A plastic acid tank stands inside a cabinet on three equal supports that run from front to back under it. This part is one of them.

- Datums: the top of the cabinet floor, and the tank's front outside face.
- The tank's flat underside lies 114.2 mm above the cabinet floor, which rests on the ground.
- The tank is 812.8 mm square outside. One support is under its middle, the others 343 mm to each side.
- Full to the brim, tank and acid weigh 5.9 kN. The middle support takes up to 3 kN, day and night.
- The tank is held at its rear end only. Between 15 and 50 °C it grows about 4.3 mm forwards and must stay supported.
- The cabinet's front wall is 37.9 mm ahead of the tank. Behind the tank, 558 mm of floor is free.
- Leaked acid must be able to spread over the whole cabinet floor.
- 60 a year.

I stand a strip of 12.7 mm polypropylene (PP) sheet on edge. It resists the acid, welds to a PP floor and tank, and is routed as a plain rectangle.

Crushing is no danger: 3,000 N over 813 x 12.7 mm is 0.29 MPa. Buckling under a lasting load is the thing to check. I assume a long-term stiffness of 300 MPa and a top edge free to sway. The strip then buckles at π² × 300 × 12.7² / (12 × 228.4²) = 0.76 MPa, 2.6 times the load. At half the thickness it would buckle at 0.19 MPa under a load of 0.58.

The height of 114.2 mm fills the space between floor and tank. The length is 838 mm, so about 12.6 mm shows beyond the tank at each end. At the rear that is a ledge for the weld that holds the tank. At the front it still supports the tank when it has grown 4.3 mm.

The strip needs no drain holes, as leaked acid runs round both its ends.

The model, in build123d:

```python
"""Bearer, drawn lying flat: x runs rearward from the middle of its length, y up from the cabinet floor, z through the sheet.

The tank's front outside face is at x = -406.4.
"""

from build123d import *

ON_EDGE = (Align.CENTER, Align.MIN)
SHEET = 12.7
EASE = 5
DECK_Z = 927
UNDER_DECK = DECK_Z - SHEET
TANK = 762
TANK_WALL = 25.4
BATH_Z = UNDER_DECK - TANK
TANK_Z = BATH_Z - TANK_WALL
BEARER_L = 838
width = BEARER_L
height = TANK_Z - SHEET
thickness = SHEET
holes = ()
align = ON_EDGE
eased_ends = False

with BuildPart() as p:
    with BuildSketch():
        Rectangle(width, height, align=align)
    extrude(amount=thickness)
    if eased_ends:
        fillet(p.edges().group_by(Axis.Z)[-1].filter_by(Axis.Y), EASE)
    for d, places in holes:
        with Locations(*places):
            Hole(d / 2)

result = p.part
```
